- Keeps dust and fingers out of a pulley bore when no motor is fitted there.
- Bore: 37 mm, in aluminium, with a 0.5 mm lead-in at the face.
- At one place the bore is only a recess, 4.5 mm deep and without the lead-in.
- Around each through bore, in the same face, are four M5 threads on a 32 mm square, centred on the bore. They should stay usable.
- On the moving head, a load plate or bracket is bolted flat to one of these faces, by four M8 threads on a 74 x 40 mm rectangle, 74 mm along the travel, whose middle lies 7.5 mm below the bore's.
- No load but its own grip; it must not shake out on a head that moves at 3 m/s.
- Fitted by thumb, and taken out when a motor is added.
- Indoor use. 1,600 a year.

The cover has to hold without screws and come out again, so it is a soft cap with a ring that presses into the bore. The ring is 37.08 mm across with a 1.5 mm wall. A rib near its tip stands 0.3 mm higher and is squeezed by the bore, and a ramp leads it in. TPE is soft enough for this rib to be pulled out of the mould, so the tool needs no slides.

The ring is 3 mm long and fits the 4.5 mm recess too, so one cover serves every place.

The M5 threads begin 22.6 - 2.5 = 20.1 mm from the centre. A 40 mm face stays just inside them and still overlaps the bore's lead-in. It is 2 mm thick with a 1 mm bevel, so it doesn't catch.

On the load's face of the moving head those 2 mm are in the way: a flat plate would rest on soft TPE and not on the aluminium. A cover sunk flush would have only the 0.5 mm lead-in to stop it under a thumb, and no edge to lift it by. So the cover keeps its face, and comes out there before the load is bolted on, as it does for a motor. The plate then closes the bore instead.

The mouth of the bore is 38 mm across and reaches 7.5 + 19 = 26.5 mm above the middle of the M8 holes, which is 26.5 - 20 = 6.5 mm past the upper two. The designer of the plate or bracket is asked to keep it solid over the mouth and to carry it 10 mm past those two holes, so that it overlaps the mouth by 3.5 mm. The mounting instructions have to say both, and that the cover comes out first.

The model, in CadQuery:

```python
"""Cover 37."""

import cadquery as cq

COVER_FACE, COVER_EDGE, COVER_RING, COVER_WALL, BARB, PLASTIC_FIT = 2, 1, 3, 1.5, 0.3, 0.08
bore, d = 37, 40


def barb(r, tip):
    """The ramp and rib that hold a soft cover in its bore."""
    return [(r - BARB / 2, tip), (r + BARB, tip + 1), (r + BARB, tip + 1.4), (r, tip + 1.4 + BARB)]


# Its face stands proud of the bore, so it comes out where a load plate is bolted on; the plate then closes the bore.
ring = (bore + PLASTIC_FIT) / 2

result = (
    cq.Workplane("XZ")
    .polyline([(0, 0), (ring - COVER_WALL, 0), (ring - COVER_WALL, -COVER_RING), *barb(ring, -COVER_RING), (ring, 0),
               (d / 2, 0), (d / 2, COVER_FACE - COVER_EDGE), (d / 2 - COVER_EDGE, COVER_FACE), (0, COVER_FACE)])
    .close()
    .revolve(360, (0, 0, 0), (0, 1, 0))
)
```
